A pinion shaft in a welding positioner's tilt drive is drawn into a gearbox's hollow shaft by an end screw, with about 10 kN. On its way the force passes from a bearing's inner ring to the hollow shaft's end, across a gap of 30 mm, and this part fills that gap. The pinion shaft is 44.98 mm across there. The inner ring's side face runs from 52 to 60 mm across, and the hollow shaft is 65 mm outside. A standing circlip leaves a free circle of 73 mm. All three mating parts turn together at under 3 rpm, in grease. One per machine, 150 a year.

It only has to pass an axial push squarely, so a plain ring does. I turn it from S235 tube, 30 mm long, with both ends faced parallel; a skewed end would cock the bearing's inner ring.

The outside is 60 mm, as far as the inner ring's face reaches. That uses the whole face, stays off the bearing's seal and clears the circlip by 6.5 mm all round. The bore is 45.2 mm: it slides over the shaft with 0.22 mm of play and leaves the centring to the bearing and gearbox.

Inside its broken edge it touches the inner ring over π/4 × (59² − 52²) = 610 mm², so 10 kN is 16 N/mm², and no hardening is needed. Edges are broken by 0.5 mm, and blackening is enough in grease.

The model, in CadQuery:

```python
"""Tilt spacer."""

import cadquery as cq

HALF_WIDTH = 360
FAR_WALL_Y = 255
TILT_DRIVE = dict(face=52, collar=(60, 7), bearing=(50, 90, 28), shaft=45)
BOX_SPIGOT = 4
PAD_T = 18
TILT_PINION_Y = FAR_WALL_Y + 2
TILT_BOX_Y = HALF_WIDTH + PAD_T
TILT_DRIVE["reach"] = TILT_BOX_Y - TILT_PINION_Y  # from the gearbox's face to the pinion's end


def make_sleeve(d, bore, length, edge=1):
    return (
        cq.Workplane("XY")
        .circle(d / 2)
        .circle(bore / 2)
        .extrude(length)
        .faces("<Z or >Z")
        .edges()
        .chamfer(edge)
    )


def bearing_z(drive):
    """Where a pinion's support bearing starts, from the gearbox's face."""
    return drive["reach"] - drive["face"] - drive["collar"][1] - drive["bearing"][2]


def spacer_sizes(drive):
    return drive["collar"][0], drive["shaft"] + 0.2, bearing_z(drive) - BOX_SPIGOT, 0.5


result = make_sleeve(*spacer_sizes(TILT_DRIVE))
```
